Between a robot's forearm and its wrist, this housing carries one motor and the bearings of two pinion shafts. Positions run forward from the wrist centre, along the forearm's line. The forearm ends at -433 mm with a 202 mm bore and twelve M10 threads on a 220 mm circle from 15°. A gear housing joins at -350 mm with a 140 mm bore, twelve 11 mm holes in line with the forearm's threads, and two M8 threads 88 mm to the left and right of the line. The motor's face is at -439 mm: 110 mm pilot, four M8 on 145 mm from 45°. On the line sits a ball bearing, 55 mm outside, starting at -365 mm. The pinion shafts lie 83 mm above and below the line, each with a 47 x 20.6 mm ball bearing ending at -352.5 mm, a 52 x 2.5 mm washer before it, a 26 x 12 mm needle bearing from -425 mm and a 30 x 7 mm oil seal behind. The joint carries 2.5 kN m of bending and 3 kN m of peak twist. Yearly need: 4,000.

Nearly every feature is a round bore parallel to one axis, so I turn the body from 6061 bar and bore the rest on the mill from both ends. A casting would save little here, and aluminium keeps weight off the arm's far end.

The body is 244 mm across and 83 mm long, with a 6 mm spigot for the forearm and a 3 mm one for the gear housing. Twelve M10 screws clamp straight through it. At 30 kN each and 110 mm radius, friction of 0.15 holds 5.9 kN m against 3. Starting their circle at 15° matters: a hole straight outward of a pinion shaft would break into its 47 mm bearing seat.

Each shaft bore steps down from the front, so a finished shaft with its bearing slides in, and the washer's recess is cut above the seat. The seals go in from behind. Two counterbored M8 holes hold the gear housing on during bench assembly.

The model, in FreeCAD:

```python
"""Bearing housing. The origin is the wrist centre, with z forward along the forearm's line and x up."""

import math
import FreeCAD as App
import Part
from FreeCAD import Vector

FOREARM_L = 1200
LEAD = 0.8  # lead-in chamfer of seats
ARM_FRONT = 767
NOSE_D = 240
NOSE_SEAM = -350
A6_MOTOR_PILOT, A6_MOTOR_BOLTS = 110, (8, 145, 4, 45)
PLAY, GRIP = 0.04, 0.03  # off the spigot in a locating fit, and off the bore in a press fit
SEATED = 0.004
PITCH = {3: 0.5, 4: 0.7, 5: 0.8, 6: 1, 8: 1.25, 10: 1.5, 12: 1.75, 16: 2, 20: 2.5}
CLEAR = {3: 3.4, 4: 4.5, 5: 5.5, 6: 6.6, 8: 9, 10: 11, 12: 13.5, 16: 17.5}
A6_MOTOR_SEAT, NOSE_PILOT, NOSE_BOLTS = -439, 202, (10, 220, 12, 15)
GEAR_ROOM = 140
PINION_SIDES = {"A4": 1, "A5": -1}
BEARING_WASHER = (42.1, 52, 2.5)  # it slips over the pinion, and the gear housing's face holds it on the bearing's outer ring
PINION_X = NOSE_SEAM - BEARING_WASHER[2]
TUBE_ENDS = (-365, -330, -100, -54)
WRIST_PINION = (2, 19, 17)
WRIST_WHEEL = (2, 64, 15)
WRIST_CENTRES = WRIST_WHEEL[0] * (WRIST_WHEEL[1] + WRIST_PINION[1]) / 2
B3204 = (20, 47, 20.6)
B6006 = (30, 55, 13)
HK2012, NEEDLE_SEAT = (20, 26, 12), -425  # second bearing of each pinion shaft
PINION_SEAL = (20, 30, 7)


def polar(r, angle):
    return r * math.cos(math.radians(angle)), r * math.sin(math.radians(angle))


def circle_of(d, count, start=0):
    return [polar(d / 2, start + 360 * k / count) for k in range(count)]


def bolts(circle):
    return circle_of(*circle[1:])


def turned(profile):
    """A profile of (radius, z) revolved about the z axis."""
    points = [Vector(r, 0, z) for r, z in profile]
    face = Part.Face(Part.makePolygon(points + points[:1]))
    return face.revolve(Vector(0, 0, 0), Vector(0, 0, 1), 360)


def placed(cutter, at):
    return [cutter.translated(Vector(x, y, 0)) for x, y in at]


def drilled(d, top, depth, tip=140):
    return [(d / 2, top + 1), (d / 2, top - depth), (0, top - depth - d / 2 * math.tan(math.radians(90 - tip / 2))), (0, top + 1)]


def tap_drill(d, depth):
    """Core drill and its depth."""
    pitch = PITCH[d]
    return round(d - pitch + 0.01, 1), depth + 3 * pitch


def seat(d, top, floor, at, fit=False):
    r = d / 2
    mouth = [(r, top - LEAD), (r + LEAD, top)] if fit else [(r, top)]
    return placed(turned([(0, floor), (r, floor), *mouth, (0, top)]), at)


def holes(d, top, depth, at):
    return placed(turned(drilled(d, top, depth)), at)


def taps(d, top, depth, at):
    core, deep = tap_drill(d, depth)
    profile = [(d / 2, top + 1), (d / 2, top - depth), (core / 2, top - depth), *drilled(core, top, deep)[1:]]
    return placed(turned(profile), at)


def lands(z, *steps, bore=False, edge=0.5):
    """A profile from z through lands of (diameter, end), with a lead-in chamfer on each proud edge."""
    points, way = [], -1 if bore else 1
    for k, (d, end) in enumerate(steps):
        low, high = (j in (-1, len(steps)) or way * (d - steps[j][0]) > 2 * edge for j in (k - 1, k + 1))
        points += [(d / 2 - way * edge, z), (d / 2, z + edge)] if low else [(d / 2, z)]
        points += [(d / 2, end - edge), (d / 2 - way * edge, end)] if high else [(d / 2, end)]
        z = end
    return points


NOSE_BACK = ARM_FRONT - FOREARM_L
PINIONS_AT = [(side * WRIST_CENTRES, 0) for side in PINION_SIDES.values()]
HOUSING_SCREWS, HOUSING_SCREW_SEAT = [(0, -88), (0, 88)], -415

outside = lands(A6_MOTOR_SEAT, (NOSE_PILOT - 2 * PLAY, NOSE_BACK), (NOSE_D + 4, NOSE_SEAM), (GEAR_ROOM - PLAY, NOSE_SEAM + 3))
inside = lands(A6_MOTOR_SEAT, (A6_MOTOR_PILOT, A6_MOTOR_SEAT + 8), (48, TUBE_ENDS[0]), (B6006[1] - SEATED, NOSE_SEAM + 3), bore=True)

front = [
    # mouths of the pinion bores
    *seat(54, NOSE_SEAM + 4, NOSE_SEAM, PINIONS_AT),
    # pinion shafts
    *seat(30, NOSE_SEAM, NEEDLE_SEAT + HK2012[2] + 1, PINIONS_AT),
    # needle bearings
    *seat(HK2012[1] - GRIP, NEEDLE_SEAT + HK2012[2] + 1, NEEDLE_SEAT - 2, PINIONS_AT, True),
    # bearing washers
    *seat(BEARING_WASHER[1] + 0.2, NOSE_SEAM, PINION_X - 0.5, PINIONS_AT),
    # pinion bearings
    *seat(B3204[1], PINION_X - 0.5, PINION_X - B3204[2], PINIONS_AT, True),
    # room for the shafts' circlips
    *seat(40, PINION_X - B3204[2], PINION_X - B3204[2] - 4, PINIONS_AT),
    # wrist screws
    *holes(CLEAR[NOSE_BOLTS[0]], NOSE_SEAM, NOSE_SEAM - NOSE_BACK + 1, bolts(NOSE_BOLTS)),
]
back = [
    # pinion seals
    *seat(PINION_SEAL[1], -A6_MOTOR_SEAT, -NOSE_BACK - PINION_SEAL[2], PINIONS_AT, True),
    # counterbores
    *seat(15, -A6_MOTOR_SEAT, -HOUSING_SCREW_SEAT, HOUSING_SCREWS),
    # housing screws
    *holes(CLEAR[8], -HOUSING_SCREW_SEAT, NOSE_SEAM - HOUSING_SCREW_SEAT + 1, HOUSING_SCREWS),
    # A6 motor screws
    *taps(A6_MOTOR_BOLTS[0], -A6_MOTOR_SEAT, 20, bolts(A6_MOTOR_BOLTS)),
]
back = [cutter.rotated(Vector(0, 0, 0), Vector(1, 0, 0), 180) for cutter in back]

housing = turned([*outside, *inside[::-1]])
for cutter in front + back:
    housing = housing.cut(cutter)

result = housing.removeSplitter()
Part.show(result)
```
